The lamp tower of a robot stands on a frame of two leaning steel legs under a nearly square pad. Each leg is a plate 4 thick and 160 wide. We need the two plates that join legs and pad, one near the front edge and one near the rear: 800 a year.

Heights are from the deck, widths from the frame's middle. The legs' inner faces are 145 out at height 10 and lean inward in a straight line to 68 out at 228, where the pad's underside lies. Below 6 mm the legs curve into their feet.

A 150 N push at the tower's top, 1,276 above the deck, acts sideways in the plane of your plates: 191 N m at the deck, shared by the two. Lamp cables and warm air from two openings in the deck must pass through, front to rear. The frame is welded and coated as one.

Left to themselves, the 4 mm legs would bend about their thin side. A plate on edge stops that: a strip 30 wide and 4 thick is about eleven times as stiff in this direction as the whole 160 mm leg (9,000 against 850 mm⁴).

So the web is a flat portal, laser cut from 4 mm S235, which welds readily to legs and pad of steel. It has a 45 mm deep bar under the pad and a strip down each leg, 32 mm wide measured level. The opening between them has no lower edge, which gives cables and air a wide way through. Its upper corners have a 14 mm radius to spread the stress where bar and strips meet.

The plate starts 10 mm above the deck, clear of the legs' bends, and is cut 0.1 mm short at each leg so that it drops in for welding.

CAD program (CadQuery, mm):

```python
"""Frame web."""

from math import atan2, cos, tan
import cadquery as cq

PLATEAU_Z = 631
PLATEAU_RING_T = 8
HOOD_POST_H = 25
LOWER_PLATE_T = 8
PAD_T = 10
FRAME_T = 4
FRAME_TOP_X = 70
FRAME_FOOT_X = 150
DECK_Z = 347
DECK_T = 5

DECK_TOP = DECK_Z + DECK_T
LOWER_PLATE_TOP = PLATEAU_Z - PLATEAU_RING_T - HOOD_POST_H
PAD_Z = LOWER_PLATE_TOP - LOWER_PLATE_T - PAD_T
FRAME_H = PAD_Z - DECK_TOP
FRAME_LEAN = atan2(FRAME_FOOT_X - FRAME_TOP_X, FRAME_H - FRAME_T / 2)


def leg_x(z):
    """The middle of a frame leg at a height above the deck."""
    return FRAME_FOOT_X - (z - FRAME_T / 2) * tan(FRAME_LEAN)


def inner(z):
    return leg_x(z) - FRAME_T / 2 / cos(FRAME_LEAN) - 0.1


opening = (
    cq.Workplane("XY")
    .polyline([(s * (inner(z) - 32), z) for s, z in ((-1, -30), (1, -30), (1, FRAME_H - 45), (-1, FRAME_H - 45))])
    .close()
    .extrude(FRAME_T, both=True)
    .edges("|Z and >Y")
    .fillet(14)
)

result = (
    cq.Workplane("XY")
    .polyline([(-inner(10), 10), (inner(10), 10), (inner(FRAME_H), FRAME_H), (-inner(FRAME_H), FRAME_H)])
    .close()
    .extrude(FRAME_T / 2, both=True)
    .cut(opening)
)
```
